A drone of 2 kg stands on two of these, one in front and one behind, each carrying both skids. Datum: the floor, on the craft's centreline.

Two 10 mm payload rails run through the part at x = ±30, 170 mm up. Two 6 mm skid tubes run through it at x = ±149, 11.5 mm up. All four tubes are at right angles to the part. Each has a 2.5 mm hole across it in the part's middle plane, upright in the rails and level in the skids. They must slide in by hand at assembly and then stay put.

A battery 42 mm wide and 22 mm high slides lengthwise through the middle, with its top 198 mm up. The body's underside is at 200 mm, with screw heads down to 197.5 mm.

The worst landing puts 55 N upwards on one skid. Expect damp grass, and -10 to 40 °C. We need 6,000 a year, and the mould may have one slide at most.

The part is a wide arch with a crossbar low enough for the battery. At 6,000 a year I mould it in PA6-GF30, parted in its middle plane.

The bar's top is at 173 mm, 3 mm under the pack, and 45 mm is free between its end ledges. The bar is an I-section 11 mm high and 7 mm wide, with 2.2 mm flanges and a 2.4 mm web. A 55 N landing gives at most 55 x 119 = 6.5 N m; on 121 mm³ that is 54 MPa. The damp material holds about 100 MPa.

The legs taper towards the skids, and a 4.5 mm slot lightens each upper leg. The eyes are 8 mm long, reamed 0.05 mm over the rails and 0.1 mm over the skids.

A 2.2 mm tapping screw holds each tube. Its holes are drilled after moulding, so the mould needs no slide. At the rails the screw bites only above the tube, and so draws the eye tight.

The part in build123d (millimetres):

```python
"""Leg frame, drawn lying down: Y is the height above the floor (Z in the names), and Z runs along the tubes from the middle plane.
With stock, as it leaves the mould: the eyes are undersize and the screws have no holes."""

import math
from build123d import *

DRAFT = 1
SKID_X = 149
SKID_D = 6
FOAM_D = 23
SKID_Z = FOAM_D / 2
RAIL_X = 30
RAIL_D = 10
RAIL_Z = 170
LEG_T = 7
LEG_WEB = 2.4
LEG_FLANGE = 2.2
LEG_INNER = ((36, 162), (80, 146), (117.5, 102), (136, 60), (145.5, 14))
LEG_OUTER = ((152.5, 14), (140, 71), (108, 147), (76, 176), (36, 188))
LEG_SLOT = ((50, 173), (77, 162), (99, 143))
LEG_SLOT_W, LEG_EYE_D = 4.5, 11
CROSSBAR_TOP, LEG_LEDGE = 173, (22.5, 177.5)     # 45 x 25 is free for the battery and its play, over the crossbar and between its ledges
RAIL_SCREW_Z, RAIL_SCREW_L, SCREW_BOSS = LEG_INNER[0][1], 19, 5     # up through leg eye and rail
SKID_SCREW_X = SKID_X - 7.5
TAP_PILOT_D = 1.8
TAP_CLEAR_D = 2.5


def bore(d, z0, z1, mode=Mode.SUBTRACT):
    with Locations((0, 0, (z0 + z1) / 2)):
        Cylinder(d / 2, abs(z1 - z0), mode=mode)


def boss(d, z0, z1, draft=DRAFT, mode=Mode.ADD):
    """A drafted boss or core pin, d across at its free end z1."""
    root = d / 2 + abs(z1 - z0) * math.tan(math.radians(draft))
    with Locations((0, 0, (z0 + z1) / 2)):
        Cone(*((root, d / 2) if z1 > z0 else (d / 2, root)), abs(z1 - z0), mode=mode)


def drawn_in(edge, inset):
    """The five points of two arcs, moved to the left of their run."""
    first, second = Edge.make_three_point_arc(*edge[:3]), Edge.make_three_point_arc(*edge[2:])
    points = []
    for point, arc in zip(edge, (first, first, first, second, second)):
        way = arc.tangent_at(Vector(point))
        points.append((point[0] - inset * way.Y, point[1] + inset * way.X))
    return points


def leg_outline(inset=0):
    """Both legs and the crossbar; inset draws the outline in, for the draft and the channels."""
    edges = drawn_in(LEG_INNER, inset), drawn_in(LEG_OUTER, inset)
    head, neck = LEG_LEDGE[0] + inset, RAIL_X - SCREW_BOSS / 2 + inset
    bar, ledge = CROSSBAR_TOP - inset, LEG_LEDGE[1] - inset
    with BuildSketch() as outline:
        with BuildLine():
            Line((-edges[0][0][0], edges[0][0][1]), edges[0][0])
            Line((-head, bar), (head, bar))
            for s in (1, -1):
                inner, outer = ([(s * x, z) for x, z in edge] for edge in edges)
                for edge in (inner, outer):
                    ThreePointArc(*edge[:3])
                    ThreePointArc(*edge[2:])
                Line(inner[-1], outer[0])
                Polyline(outer[-1], (s * neck, outer[-1][1]), (s * neck, ledge), (s * head, ledge), (s * head, bar))
        make_face()
    return outline.sketch


LEG_EYES = [(s * x, z, d, eye) for s in (1, -1) for x, z, d, eye in ((RAIL_X, RAIL_Z, RAIL_D, RAIL_D + 2 * LEG_FLANGE), (SKID_X, SKID_Z, SKID_D, LEG_EYE_D))]
LEG_BOSS_T, LEG_LEAD_IN = LEG_T + 1, 0.4
TUBE_PLAY = {RAIL_D: 0.05, SKID_D: 0.1}      # the eyes are reamed so much over their tubes, which slide in by hand
LEG_GATE, LEG_GATE_D = (0, (LEG_INNER[0][1] + CROSSBAR_TOP) / 2), 3.5      # a pip in the crossbar's channel, where the sprue is cut off
RAIL_PILOT_L, SKID_PILOT_L = RAIL_SCREW_L + 1.5, SKID_X - SKID_SCREW_X
stock = 0

with BuildSketch() as channels:
    add(leg_outline(LEG_FLANGE))
    for x, z, d, eye in LEG_EYES:
        with Locations((x, z)):
            Circle(eye / 2 + 1.5, mode=Mode.SUBTRACT)
    with Locations(*[(s * RAIL_X, RAIL_Z) for s in (1, -1)]):
        Rectangle(SCREW_BOSS, 2 * RAIL_D, align=(Align.CENTER, Align.MIN), mode=Mode.SUBTRACT)
with BuildSketch() as slots:
    SlotArc(Edge.make_three_point_arc(*LEG_SLOT), LEG_SLOT_W)
    mirror(about=Plane.YZ)
with BuildSketch() as bosses:
    with Locations(*[(s * (SKID_X + SKID_SCREW_X) / 2, SKID_Z) for s in (1, -1)]):
        Rectangle(SKID_PILOT_L, SCREW_BOSS + 1)
lean = LEG_T / 2 * math.tan(math.radians(DRAFT))
with BuildPart() as frame:
    loft([leg_outline(), Pos(0, 0, LEG_T / 2) * leg_outline(lean)], ruled=True)
    extrude(Pos(0, 0, LEG_WEB / 2) * channels.sketch, LEG_T, dir=(0, 0, 1), mode=Mode.SUBTRACT)
    extrude(bosses.sketch, LEG_T / 2, taper=DRAFT)
    for x, z, d, eye in LEG_EYES:
        with Locations((x, z)):
            Cone(eye / 2, eye / 2 - 2 * lean, LEG_BOSS_T / 2, align=(Align.CENTER, Align.CENTER, Align.MIN))
        with Locations((x, z, LEG_BOSS_T / 2)):
            CounterSinkHole((d + TUBE_PLAY[d] - stock) / 2, d / 2 + LEG_LEAD_IN, LEG_BOSS_T, 60)
    mirror(about=Plane.XY)
    with Locations(LEG_GATE):
        boss(LEG_GATE_D, 0, LEG_BOSS_T / 2)
    extrude(slots.sketch, LEG_T, both=True, mode=Mode.SUBTRACT)
    if not stock:
        with Locations(*[Pos(s * RAIL_X, RAIL_SCREW_Z) * Rot(-90, 0, 0) for s in (1, -1)]):
            bore(TAP_PILOT_D, -1, RAIL_PILOT_L)
            bore(TAP_CLEAR_D, -1, RAIL_Z - RAIL_SCREW_Z)      # the screw bites beyond the rail only, and draws the eye tight
        with Locations(*[Pos(s * SKID_SCREW_X, SKID_Z) * Rot(0, 90 * s, 0) for s in (1, -1)]):
            bore(TAP_PILOT_D, -1, SKID_PILOT_L)

result = frame.part
```
